We need the outer half of the white cover round a toy robot's left forearm. All sizes are from the elbow's centre; the halves meet in the arm's middle plane.

Inside runs a core 17.5 mm across: the wrist goes forward, the upper arm rises, leaning 15 degrees back. The fist starts 33.3 mm ahead. A disc on the core, 11 mm across, should show from outside; it is centred 1.5 mm ahead and 2 mm up, with its face 15.6 mm out.

A band clamps both halves on the core. It is 3.2 mm wide and 1.0 mm thick, 18.5 mm ahead, 17.5 mm in radius outside and to lie flush. It has a 9.5 mm pad, from which a 5.7 mm boss points inward. Behind 13 mm ahead, the inner half's lower edge has a lip, 1.0 mm high and 0.9 mm under the surface.

Stay within 19 mm radius. It will be dropped.

The cover is a bulky, smooth shell that the band holds, so it needs no screw of its own. I turn it round the forearm's axis: rounded behind the elbow, growing to 17.6 mm radius near the band, then closing toward the wrist. It is moulded in white ABS, 1.6 mm thick, for drops.

The band sits in a groove 1.1 mm deep, which would leave only 0.5 mm of such a wall. So the shell is thickened inward there, and 1.3 mm remains under the band. The groove also stops the cover from sliding along the arm. A 5.9 mm hole passes the band's boss.

The openings for upper arm and wrist are 17.8 mm, and the disc shows through an 11.3 mm window. Along the lower rear edge a rebate 1.1 mm deep takes the other half's lip, which keeps the edges in line where no band holds them. All of this opens toward the joint plane or sideways, along the mould's stroke.

The part in FreeCAD (millimetres):

```python
"""Left forearm outer."""

import math
import FreeCAD as App
import Part
from FreeCAD import Vector

ARM_WALL = 1.6
WALL = 1.5
PLAY = 0.15  # a side, between a piece and its seat
LIP_H, LIP_PLAY = 1.0, 0.1  # stepped seams
BOSS_D = 5.5
UPPER_ARM_D = 17.5
UPPER_ARM_LEAN = 15
FOREARM = [(0, 13.2, 0), (12.8, 13.2, 11.5), (18.7, -19.5, 30), (13.2, -32.7, 3), (0, -33.5, 0)]  # (r, y, radius) from the elbow
BAND_Y = -18.5
BAND_W = 3.2
BAND_T = 1.1
BAND_PAD_D = 9.5
ELBOW_DISC_D = 11
ELBOW_DISC_AT = (-1.5, 2)
FAR = 300  # beyond every piece

X, Y = Vector(1, 0, 0), Vector(0, 1, 0)


def corners(points):
    """Each corner of an outline, with its radius and the ways toward its two neighbours."""
    for before, p, after in zip([points[-1], *points], points, [*points[1:], points[0]]):
        here = Vector(p[0], p[1], 0)
        back = (Vector(before[0], before[1], 0) - here).normalize()
        on = (Vector(after[0], after[1], 0) - here).normalize()
        yield here, p[2], back, on


def widened(points, by):
    """The clockwise, convex outline moved outward; its radii follow."""
    moved = []
    for here, radius, back, on in corners(points):
        first, second = Vector(back.y, -back.x, 0), Vector(-on.y, on.x, 0)
        p = here + (first + second) * (by / (1 + first.dot(second)))
        moved.append((p.x, p.y, radius + by if radius else 0))
    return moved


def loop(points):
    """The closed wire of an outline."""
    ends, edges = [], []
    for here, radius, back, on in corners(points):
        if radius:
            half = back.getAngle(on) / 2
            ends.append([here + back * (radius / math.tan(half)),
                         here + (back + on).normalize() * (radius / math.sin(half) - radius),
                         here + on * (radius / math.tan(half))])
        else:
            ends.append([here])
    for this, following in zip(ends, [*ends[1:], ends[0]]):
        if len(this) == 3:
            edges.append(Part.Arc(*this).toShape())
        edges.append(Part.makeLine(this[-1], following[0]))
    return Part.Wire(edges)


def turned(profile):
    """A profile of (r, y, radius) revolved about the y axis, with its seam on the -x side."""
    face = Part.Face(loop(profile)).rotated(Vector(), Y, 180)
    return face.revolve(Vector(), Y, 360)


def post(at, d, start, end):
    """A round boss or hole of diameter d along x, through (y, z)."""
    return Part.makeCylinder(d / 2, end - start, Vector(start, *at), X)


FOREARM_LIP_ZONE = (-13, 20, -25, -2)  # y from, to, z from, to


def forearm_body(grow):
    return turned([p if q[0] else (0, p[1], 0) for p, q in zip(widened(FOREARM, grow), FOREARM)])


def band_zone(grow):
    """The band round the forearm, with its pad."""
    low, high = BAND_Y - BAND_W / 2 - grow, BAND_Y + BAND_W / 2 + grow
    ring = turned([(10, low + 0.5, 0), (25, low - 0.4, 0), (25, high + 0.4, 0), (10, high - 0.5, 0)])
    return ring.fuse(post((BAND_Y, 0), BAND_PAD_D + 2 * grow, 10, 24))


def seam_rebate():
    """The rebate for the other half's lip."""
    y0, y1, z0, z1 = FOREARM_LIP_ZONE
    play = 2 * LIP_PLAY
    zone = Part.makeBox(1 + LIP_H + LIP_PLAY, y1 - y0 + 2 * play, z1 - z0 + 2 * play, Vector(-1, y0 - play, z0 - play))
    return forearm_body(-ARM_WALL / 2).common(zone)


def forearm_openings():
    """Where the upper arm and the wrist pass."""
    r = UPPER_ARM_D / 2 + PLAY
    lean = math.radians(UPPER_ARM_LEAN)
    return [Part.makeCylinder(r, 22, Vector(), Vector(0, math.sin(lean), math.cos(lean))),
            Part.makeCylinder(r, 11, Vector(0, -36, 0), Y)]


def make_left_forearm():
    forearm = forearm_body(0)
    forearm = forearm.cut(band_zone(LIP_PLAY).cut(forearm_body(-BAND_T)))
    forearm = forearm.cut(forearm_body(-ARM_WALL).cut(band_zone(WALL).cut(forearm_body(-BAND_T - 1.3))))
    forearm = forearm.cut(Part.makeBox(FAR, 2 * FAR, 2 * FAR, Vector(-FAR, -FAR, -FAR)))
    forearm = forearm.cut(seam_rebate())
    for opening in forearm_openings():
        forearm = forearm.cut(opening)
    forearm = forearm.cut(post((BAND_Y, 0), BOSS_D + 0.4, 0, 30))
    forearm = forearm.cut(post(ELBOW_DISC_AT, ELBOW_DISC_D + 2 * PLAY, 0, 30))
    return forearm.removeSplitter()


result = make_left_forearm()
Part.show(result)
```
